At a robot's elbow this housing turns about a horizontal axis and carries the forearm's drive. Distances are from that axis and the robot's middle plane. On one side, 40 mm out, it takes a reducer: 280 mm pilot, 24 M12 on a 303 mm circle, peak torque 12.3 kN m. On the other side, 45 mm out and coaxial, sits its 180 mm square motor: 114.3 mm pilot, four M12 on 200 mm. Ten of the reducer's screws also hold the axis's end stop, and a 12 mm dowel runs through stop and flange into the housing. A gear case bolts on 435 mm forward, centred 230 mm up, and passes on 3.2 kN m. Its own motor, 130 mm square and 198 mm long, points back from that face, 141 mm to the motor side and 35 mm below the case's centre; it must draw back 70 mm. A 40 mm cable harness comes in on the reducer's side; a 30 mm branch leaves on the motor's side, and the rest runs on through the gear case. Weight here loads the shoulder. Yearly: 300.

Because its weight hangs on the shoulder, the housing is aluminium A356, sand cast round two cores and hardened to T6. The walls are 14 mm.

The hub's bores lie in one line from the reducer's seat to the motor's, so both pilots can be cut in one set-up and held to 0.05 mm. The motor stands in a deep cup, and four ribs tie the cup's wall to its floor.

Aluminium threads need length, so the reducer's M12 holes are tapped 28 mm deep. Tightened to about 41 kN, 24 screws hold 24 × 41 × 0.15 × 0.15 = 22 kN m by friction, well over the peak.

The arm runs forward into a conical neck behind the gear case. Ten M10 on a 184 mm circle and two dowels hold the case. A pocket in the side lets the second motor lie close to the neck and slide back 70 mm with its pinion. Cast windows on both sides and a 104 mm hole in the front face let the harness through the hollow arm.

The part in build123d (millimetres):

```python
"""Elbow housing."""

import math
from collections import namedtuple
from functools import cache
from build123d import *

ELBOW_OFFSET = 230
TRAVEL = {"J1": (-180, 180), "J2": (-93, 65), "J3": (-80, 110), "J4": (-360, 360), "J5": (-120, 120), "J6": (-360, 360)}
DRAFT, STOCK, LEAD_IN = 1.5, 3, 1
PITCH = {3: 0.5, 4: 0.7, 5: 0.8, 6: 1.0, 8: 1.25, 10: 1.5, 12: 1.75, 16: 2.0, 20: 2.5}
PLUG = 10
ZERO_PIN = 6  # for the gauge that sets an axis to its zero
Dowel = namedtuple("Dowel", "d length")  # ISO 2338
Key = namedtuple("Key", "width height length")  # DIN 6885
Motor = namedtuple("Motor", "name torque peak kg frame flange body cap cap_d pilot circle screw shaft shaft_length key end_screw rotor_d rotor_length plug seal")
MAIN_MOTOR = Motor("AC servo motor 180 frame, 7.5 kW, 48 N m, peak 119 N m, 3000 rpm at most, with shaft seal, 24 V brake 80 N m, PTC thermistor and absolute encoder",
                   48, 119, 29, 180, 20, 240, 52, 90, 114.3, 200, 12, 35, 70, Key(10, 8, 50), 12, 110, 135, 38, 130)
Reducer = namedtuple("Reducer", "size ratio rated kg flange body carrier length front back case_circle case_count case_screw out_circle out_count out_screw bore face_seal")
RV3 = Reducer("500N", 192, 4900, 57, 325, 280, 245, 137.5, 75, 105, 303, 24, 12, 190, 16, 16, 38, 152)
SEAL_CORD, FACE_GROOVE = 3, 2.4  # squeezed 20% in a face, 17% in a bore
Bearing = namedtuple("Bearing", "name bore outside width")
B61814 = Bearing("ball bearing 61814", 70, 90, 10)
Stage = namedtuple("Stage", "module pinion wheel width seat hub flange circle count screw bearing tube tube_bore seal seal_width")
STAGE4 = Stage(2, 47, 98, 20, 104, 76, 110, 94, 6, 6, B61814, 50, 42, 68, 8)
OUTPUT_FACE = 145  # the reducer's output face, from the robot's middle plane
GLAND_PITCH = 84
Stop = namedtuple("Stop", "joint rv lug aside")  # half the angle of the lug on the robot's lower arm that meets the stop, and how far it lies off that arm's middle
STOP3 = Stop("J3", RV3, 18, 10)
STOP_SHELF = 25
STOP_DOWEL = Dowel(12, 80)
ELBOW_SIDE = [(0, 0, 140), (-50, 70, 200), (-135, 130, 175), (-470, 300, 58), (-470, 170, 58), (-385, -110, -200)]
ELBOW_NEAR, ELBOW_FAR, ELBOW_WALL, ELBOW_FRONT = -112, 34, 14, -435
ELBOW_HUB_R, ELBOW_RIM_R, ELBOW_RIM, ELBOW_CUP_R = 168, 160, -190, 148
J3_MOTOR_SEAT, J3_MOTOR_SPIN = -45, 72
ELBOW_ENTRY, ELBOW_EXIT, ELBOW_WINDOW = (-60, 218), (-122, 166), 52  # cable windows
J4_POCKET = (-165, -70, 142)  # rear end, floor, height: the motor has 5 all round, and draws back 70 with its pinion
LOAD_PAD = (-88, 322, 70)
J4_MOTOR_ANGLE = -14
COLLAR_CIRCLE = 184
Seat = namedtuple("Seat", "name floor d depth inner fit", defaults=(0, False))
Holes = namedtuple("Holes", "name face points d depth kind run", defaults=("through", 0))  # run: how deep a tapped hole's core runs on as a passage


def facing(way, x=0, y=0, z=0, spin=0):
    """The plane at (x, y, z) that looks along "+X" ... "-Z", turned by spin about its normal."""
    normal = Vector(*(int(way[0] + "1") * (axis == way[1]) for axis in "XYZ"))
    along = Vector(0, 1, 0) if way[1] == "X" else Vector(1, 0, 0)
    return Plane((x, y, z), along.rotate(Axis((0, 0, 0), normal), spin), normal)


def moved(plane, x=0, y=0, z=0, spin=0):
    return Plane(plane.location * Pos(x, y, z) * Rot(0, 0, spin))


def flipped(plane, z=0):
    return Plane(plane.offset(z).origin, plane.x_dir, -plane.z_dir)


def polar(radius, angle):
    return radius * math.cos(math.radians(angle)), radius * math.sin(math.radians(angle))


def ring(count, circle, start=0):
    return [polar(circle / 2, start + 360 * k / count) for k in range(count)]


def corners(length, width, x=0, y=0):
    return [(x + a * length / 2, y + b * width / 2) for a, b in ((1, 1), (-1, 1), (-1, -1), (1, -1))]


def rounded(points):
    """A polygon; a third number on a corner is its radius."""
    edges, turns = [], []
    for before, here, after in zip(points[-1:] + points, points, points[1:] + points[:1]):
        corner = Vector(*here[:2])
        come, go = (corner - Vector(*before[:2])).normalized(), (Vector(*after[:2]) - corner).normalized()
        back = here[2] * math.tan(math.radians(come.get_angle(go)) / 2) if len(here) > 2 else 0
        turns.append((corner - come * back, come, corner + go * back))
    for (start, come, end), (onward, _, _) in zip(turns, turns[1:] + turns[:1]):
        if (end - start).length > 1e-6:
            edges.append(Edge.make_tangent_arc(start, come, end))
        if (onward - end).length > 1e-6:
            edges.append(Edge.make_line(end, onward))
    return upward(Face(Wire(edges)))


def upward(face):
    return face if face.normal_at().Z > 0 else -face


def oblong(length, width, radius, x=0, y=0):
    return rounded([(*corner, radius) for corner in corners(length, width, x, y)])


def wrapped(circles, inset=0):
    """The outline that lies round the circles like a belt."""
    rounds = [(Vector(x, y), radius - inset) for x, y, radius in circles]
    spans = []
    for (a, ra), (b, rb) in zip(rounds, rounds[1:] + rounds[:1]):
        way, lean = (b - a).normalized(), (ra - rb) / (b - a).length
        out = way * lean + Vector(way.Y, -way.X) * math.sqrt(1 - lean**2)
        spans.append((a + out * ra, b + out * rb, Vector(-out.Y, out.X)))
    edges = []
    for (_, end, way), (start, stop, _) in zip(spans[-1:] + spans, spans):
        edges += [Edge.make_tangent_arc(end, way, start), Edge.make_line(start, stop)]
    return upward(Face(Wire(edges)))


def prism(sketch, at, height):
    return Solid.extrude(at * sketch, at.z_dir * height)


def slab(sketch, at, up, down=0, edge=0, edge_below=0):
    """A cast body, drafted both ways from the plane, with rounded edges."""
    with BuildPart(mode=Mode.PRIVATE) as body:
        if up:
            extrude(at * sketch, up, dir=at.z_dir, taper=DRAFT)
        if down:
            extrude(-(at * sketch), down, dir=-at.z_dir, taper=DRAFT)
        for radius, end in ((edge, -1), (edge_below, 0)):
            if radius:
                fillet(body.faces().filter_by(at).sort_by(Axis(at.origin, at.z_dir))[end].edges(), radius)
    return body.part.solid()


def turned(profile, at=Plane.XY):
    """The points (radius, height), revolved about the plane's normal."""
    return Solid.revolve(at.location * (Plane.XZ * rounded(profile)), 360, Axis(at.origin, at.z_dir))


def boss(d, height, at, edge=2, draft=DRAFT):
    """A drafted round boss, d across at its foot."""
    return turned([(0, 0), (d / 2, 0), (d / 2 - height * math.tan(math.radians(draft)), height, edge), (0, height)], at)


def blend(body, radius):
    """Rounds the edges where the last feature meets the rest."""
    fillet(body.edges(Select.NEW), radius)


def spots(holes):
    return [moved(holes.face, x, y) for x, y in holes.points]


def drill_depth(holes):
    return holes.run or holes.depth + {"tap": 3 * PITCH.get(holes.d, 0), "ream": 2}.get(holes.kind, 0)


def reaming_stock(d):
    return 0.2 if d <= 13 else 0.5


def cut_holes(groups):
    """Kinds: through, counterbore; tap, ream and ream in jig, which are blind; tap through and ream through."""
    for holes in groups:
        radius, over = holes.d / 2, 0 if holes.kind == "counterbore" else 0.5
        profile = [(0, over), (radius, over), (radius, -holes.depth), (0, -holes.depth)]
        if holes.kind in ("tap", "ream"):
            core = radius - (PITCH[holes.d] if holes.kind == "tap" else reaming_stock(holes.d)) / 2
            profile[3:] = [(core, -holes.depth), (core, -drill_depth(holes)), (0, -drill_depth(holes) - core * (0.6 if holes.run else 0.36))]
        add([turned(profile, at) for at in spots(holes)], mode=Mode.SUBTRACT)


def cut_seats(seats):
    """Machined faces and bores. Where a seat fits, fit is the height of its mouth, which takes a lead-in."""
    for seat in seats:
        radius, inner = seat.d / 2, seat.inner / 2
        wall = [(radius, seat.depth)]
        if seat.fit:
            wall = [(radius, seat.fit - LEAD_IN), (radius + LEAD_IN, seat.fit), (radius + LEAD_IN, max(seat.depth, seat.fit + 0.5))]
        add(turned([(inner, 0), (radius, 0), *wall, (inner, wall[-1][1])], seat.floor), mode=Mode.SUBTRACT)


def zero_hole(joint, face, depth=12, kind="ream in jig"):
    """Each axis has one in both its links. At its zero they lie in line, or side by side for a gauge with two pins."""
    return Holes(f"{joint} zero hole", face, [(0, 0)], ZERO_PIN, depth, kind)


def clip_tap(face):
    return Holes("hose clip screw", face, [(0, 0)], 6, 12, "tap")


def gland_taps(face, wall):
    return Holes("gland screws", face, ring(2, GLAND_PITCH), 6, wall + 1, "tap through")


def centres(stage):
    return stage.module * (stage.pinion + stage.wheel) / 2


def motor_holes(motor):
    return ring(4, motor.circle, 45)


def case_ring(rv):
    return ring(rv.case_count, rv.case_circle, 180 / rv.case_count)


def motor_pad(motor, play=2):
    side = motor.frame + 2 * play
    return oblong(side, side, motor.frame / 7)


def pilot_seat(name, motor, at, through):
    return Seat(name, at.offset(-through), motor.pilot, through, fit=through)


def seal_seat(name, bore, face):
    """The groove of an O-ring in a face."""
    return Seat(name, face.offset(-FACE_GROOVE), bore + 2 * SEAL_CORD + 1.2, FACE_GROOVE, bore - 1.2)


def motor_groove(motor, at):
    return seal_seat("groove of the motor's O-ring", motor.seal, at)


def case_seats(name, rv, at, cast_bore):
    """The face and the pilot bore that take a reducer's case; at is the reducer's own plane."""
    pilot = rv.length - rv.back + 2
    return [Seat(f"{name} case face", flipped(at, rv.back), rv.flange + 16, STOCK + 1, cast_bore - 8),
            Seat(f"{name} case pilot", flipped(at, rv.length + 2), rv.body, pilot, cast_bore - 8, pilot)]


def stop_dowel_hole(rv, at):
    """The dowel passes through the stop and the reducer's flange, and clocks both."""
    return Holes("stop dowel", flipped(at, rv.back), [(rv.case_circle / 2, 0)], STOP_DOWEL.d, STOP_DOWEL.length - STOP_SHELF - rv.back + rv.front + 2, "ream in jig")


CASE3 = facing("-Y", 0, OUTPUT_FACE, 0, 90 + sum(TRAVEL["J3"]) / 2 + STOP3.aside)
MOTOR3 = facing("-Y", y=J3_MOTOR_SEAT, spin=J3_MOTOR_SPIN)
ELBOW_FACE = facing("-X", ELBOW_FRONT, 0, ELBOW_OFFSET, 180)
COLLAR_SCREWS = [polar(COLLAR_CIRCLE / 2, 54 + 28 * k) for k in range(10)]
COLLAR_DOWEL_ANGLES = (68, 264)
COLLAR_DOWELS = [polar(COLLAR_CIRCLE / 2, angle) for angle in COLLAR_DOWEL_ANGLES]
ELBOW_CLIPS = [facing("-Y", x, ELBOW_NEAR - 2, z) for x, z in ((-280, 314), (-412, 336))]
J3_PLUGS = Holes("J3 grease plugs", MOTOR3.offset(STOCK), [(0, -112), (0, 112)], PLUG, 25, "tap through")
ELBOW_FAR_SEATS = case_seats("J3", RV3, CASE3, RV3.body - 2 * STOCK)
J3_MOTOR_PILOT = pilot_seat("J3 motor pilot", MAIN_MOTOR, MOTOR3, 23)
CASE3_TAPS = Holes("J3 case screws", flipped(CASE3, RV3.back), case_ring(RV3), RV3.case_screw, 28, "tap")
MOTOR3_TAPS = Holes("J3 motor screws", MOTOR3, motor_holes(MAIN_MOTOR), MAIN_MOTOR.screw, 22, "tap through")
COLLAR_TAPS = Holes("gear case screws", ELBOW_FACE, COLLAR_SCREWS, 10, 19, "tap")
COLLAR_DOWEL = Dowel(10, 24)
ELBOW_DOWELS = Holes("dowels", ELBOW_FACE, COLLAR_DOWELS, COLLAR_DOWEL.d, COLLAR_DOWEL.length / 2 + 1, "ream")
ELBOW_GLAND, ELBOW_GROMMET = facing("+Y", ELBOW_ENTRY[0], ELBOW_FAR, ELBOW_ENTRY[1]), facing("-Y", ELBOW_EXIT[0], ELBOW_NEAR, ELBOW_EXIT[1])
ELBOW_GLAND_TAPS = gland_taps(ELBOW_GLAND, ELBOW_WALL)
LOAD_PAD_TAPS = Holes("pad for an extra load", facing("+Z", LOAD_PAD[0], -25, LOAD_PAD[1]), corners(44, 60), 8, 14, "tap")
ELBOW_HOLES = [CASE3_TAPS, MOTOR3_TAPS, COLLAR_TAPS, *map(clip_tap, ELBOW_CLIPS), ELBOW_GLAND_TAPS, LOAD_PAD_TAPS, stop_dowel_hole(RV3, CASE3),
               zero_hole("J3", facing("+X", ELBOW_HUB_R + 1, -15))]


def elbow_body(wall):
    """The flat-sided arm with its conical neck, less the J4 motor's pocket; a wall gives the room inside."""
    rear, floor, height = J4_POCKET
    level = ELBOW_OFFSET + polar(centres(STAGE4), J4_MOTOR_ANGLE)[1]
    with BuildPart(mode=Mode.PRIVATE) as body:
        add(slab(wrapped(ELBOW_SIDE, wall), facing("-Y"), -ELBOW_NEAR - wall, ELBOW_FAR - wall, 45 - wall, 20 - wall))
        add(turned([(0, 60), (110 - wall, 60), (110 - wall, -45, 200), (62 - wall, -210, 300), (38 - wall, -320 + wall, 20 - wall), (0, -320 + wall)], ELBOW_FACE))
        pocket = oblong(400, height + 4 + 2 * wall, 14 + wall, rear + wall - 200, -level)
        add(slab(pocket, facing("+Y", y=floor - 60), 60 + wall, edge=6 + wall), mode=Mode.SUBTRACT)
        if not wall:
            blend(body, 5)
        front = ELBOW_FRONT + (30 if wall else -STOCK - 2)
        add(slab(oblong(1200, 1200, 0, front + 600), facing("-Y"), 200, 200), mode=Mode.INTERSECT)
    return body.part


@cache
def elbow_skin():
    case_face = OUTPUT_FACE - RV3.back
    with BuildPart() as skin:
        add(elbow_body(0))
        add(turned([(0, ELBOW_RIM), (ELBOW_RIM_R, ELBOW_RIM, 5), (ELBOW_HUB_R + 1, 0), (ELBOW_HUB_R, case_face + STOCK), (0, case_face + STOCK)], facing("+Y")))
        blend(skin, 8)
        x, top, length = LOAD_PAD
        add(slab(oblong(length, 70, 6, x, top - 35), facing("-Y"), 72, 22, 5, 5))
        blend(skin, 5)
        add([boss(30, -clip.origin.Y, clip.offset(clip.origin.Y)) for clip in ELBOW_CLIPS])
    return skin.part


@cache
def elbow_rooms():
    """The arm's inside with its three openings; the hub from the motor's ribbed cup to the reducer's bore."""
    pilot, bore, floor = MAIN_MOTOR.pilot / 2 - STOCK, RV3.body / 2 - STOCK, J3_MOTOR_SEAT - STOCK
    with BuildPart() as room:
        add(elbow_body(ELBOW_WALL))
        add(Solid.make_cylinder(ELBOW_HUB_R - 4, 400, facing("+Y", y=-200)), mode=Mode.SUBTRACT)
        add(Solid.make_cylinder(52, 100, ELBOW_FACE.offset(-45)))
        add(boss(62, 90, facing("+Y", ELBOW_ENTRY[0], 0, ELBOW_ENTRY[1])))
        add(boss(ELBOW_WINDOW, 100, ELBOW_GROMMET.offset(-54)))
    with BuildPart() as cup:
        add(turned([(0, ELBOW_RIM - 1), (ELBOW_CUP_R, ELBOW_RIM - 1), (ELBOW_CUP_R - 4, floor, 10), (0, floor)], facing("+Y")))
        for k in range(4):
            rib = rounded([(124, 0), (160, 0), (160, 135), (146, 135)])
            at = moved(MOTOR3, z=STOCK - 1, spin=45 + 90 * k)
            add(slab(rib, Plane(at.origin, at.x_dir, -at.y_dir), 6, 6), mode=Mode.SUBTRACT)
    hub = turned([(0, floor - 30), (pilot - 1, floor - 30), (pilot, floor + 25), (bore, floor + 25, 8), (bore, 45), (bore - 1, 85), (0, 85)], facing("+Y"))
    return room.part, cup.part, hub


with BuildPart() as housing:
    add(elbow_skin())
    add(elbow_rooms(), mode=Mode.SUBTRACT)
    split(bisect_by=ELBOW_FACE, keep=Keep.BOTTOM)
    add(prism(motor_pad(MAIN_MOTOR), MOTOR3, STOCK + 1), mode=Mode.SUBTRACT)
    cut_seats([*ELBOW_FAR_SEATS, J3_MOTOR_PILOT, motor_groove(MAIN_MOTOR, MOTOR3)])
    cut_holes([J3_PLUGS, ELBOW_DOWELS, *ELBOW_HOLES])

result = housing.part
```
